Inside a solenoid, compressed air surrounds the moving armature but must not reach the coil. This part separates them and guides the armature. Datum: the underside of its flange, Z up.

- Armature: 6.0 mm across, 10 mm long, magnetic. At rest its lower end is at Z -0.55.
- Fixed core: a pole 6.08 mm across and 2.5 mm long enters the upper end. Its 6.4 mm shoulder rests on that end and is welded there. The pole must stop 0.3 mm above the resting armature.
- Flux plate: lies on the flange, with a 6.5 mm hole that opens to 7.1 mm at the flange.
- Coil former: 6.5 mm bore.
- Below the flange: an O-ring 14 mm across, in a seat that admits 15.1 mm.

The magnetic flux should cross the wall and not run along it. Pressure reaches 0.9 MPa, and 20,000 are needed yearly.

Flux has to cross the wall, so the steel must be non-magnetic: 304 stainless, which also draws and welds well. A flanged cup is deep-drawn, which makes 304 partly magnetic, so the cup is then bright-annealed at about 1050 °C to undo this. After that its floor and rim are trimmed off, and the end is ground.

The wall is 0.15 mm, with 6.4 mm outside and 6.1 mm inside. That gives the armature 0.1 mm of play and keeps the magnetic gap small. At 0.9 MPa the hoop stress is 0.9 × 3.05 / 0.15 = 18 MPa, so the thin wall is ample.

The flange is 15 mm across and covers the O-ring. A 0.4 mm outside radius joins it to the tube, as drawing needs, and fits the flux plate's countersink.

Length sets the stroke: -0.55 + 10 + 0.3 + 2.5 = 12.25 mm from the flange's underside. That end is therefore ground, not just trimmed.

The model, in build123d:

```python
"""Guide tube."""

from build123d import *

DECK = 19
PLATE_T, GLAND = 2.7, 1.15  # the gland squeezes a 1.5 cord by 23 %
PILOT_SEAT_H = 0.6
GUIDE_D = 6.4
GUIDE_WALL = 0.15
GUIDE_FLANGE = 15
GUIDE_R = 0.4
ARMATURE_L = 10
POLE_L = 2.5
STROKE = 0.3
FLUX_Z = DECK + PLATE_T
GUIDE_Z = FLUX_Z - GUIDE_WALL
ARMATURE_Z = GUIDE_Z - GLAND + PILOT_SEAT_H
CORE_Z = ARMATURE_Z + ARMATURE_L + STROKE
GUIDE_L = CORE_Z + POLE_L - GUIDE_Z

with BuildPart() as tube:
    with BuildSketch(Plane.XZ):
        with BuildLine():
            FilletPolyline((GUIDE_FLANGE / 2, GUIDE_WALL), (GUIDE_D / 2, GUIDE_WALL), (GUIDE_D / 2, GUIDE_L), radius=GUIDE_R)
            offset(amount=GUIDE_WALL, side=Side.LEFT)
        make_face()
    revolve(axis=Axis.Z)

result = tube.part
```
